Job: the bearing tube of a swinging beam that carries both rear casters of a warehouse carrier. Lengths are from the front wall of the bay that the beam hangs in.

- The bay is 159 mm long between its walls. The beam needs about 1 mm of end play in all.
- A fixed 20 mm pin runs through. Each end of the tube takes a dry bush: 23 mm outside, 11.5 mm long in all, with a flange of 30 by 1.5 mm that rubs on the wall.
- Two steel cheeks of 6 mm, at 27 to 33 and 137 to 143 mm, are bored to suit and joined to the tube for good.
- Load on one bush: up to 3.3 kN at the front and 5 kN at the rear. Swing 2 degrees each way.
- The beam goes in from below, through a slot 40 mm wide.
- 500 a year.

The length follows from the bay: 159 less two flanges of 1.5 and 1 mm of play leaves 155 mm. The outside must back a 30 mm flange and pass a 40 mm slot. I take 32 mm, which leaves a wall of 4.5 mm round the bushes.

The front end stands out furthest from its cheek. From the middle of the bush to the middle of the cheek is 23 mm, so 3.3 kN makes 76 N m, and the section of 2,360 mm³ sees 32 MPa. Only 10 mm of each bush lies in the tube, so the rear one works at 5,000 / (20 × 10) = 25 MPa, which suits a lined bush that hardly moves.

The tube is turned from S355, since it is welded to both cheeks. Weld heat would shrink a finished bore, so the 23 mm bore is reamed right through afterwards, and both bushes then lie in one line. Chamfers of 0.5 mm at the ends lead them in.

CAD program (build123d, mm):

```python
"""Beam hub. Welded through both cheeks, and then reamed for a bush at each end.
z = 0 is its front end, 2 mm behind the bay's front wall, and z runs rearward."""

from build123d import *

LEAD_IN = 0.5
CROSS_X = (92, 335)
CROSS_T = 10
REAR_MEMBER_X = 504
HOUSING_L = REAR_MEMBER_X - CROSS_X[1] - CROSS_T
BEAM_HUB_D = 32
BUSH_FLANGE = 2
BUSH = (23, 11.5, 30, 1.5)  # PTFE-lined flanged bush, ISO 3547: outside, length, and its flange
UP = (Align.CENTER, Align.CENTER, Align.MIN)
BEAM_HUB_L = HOUSING_L - 2 * BUSH_FLANGE

with BuildPart() as hub:
    Cylinder(BEAM_HUB_D / 2, BEAM_HUB_L, align=UP)
    Hole(BUSH[0] / 2)
    chamfer(hub.edges().filter_by(GeomType.CIRCLE), LEAD_IN)

result = hub.part
```
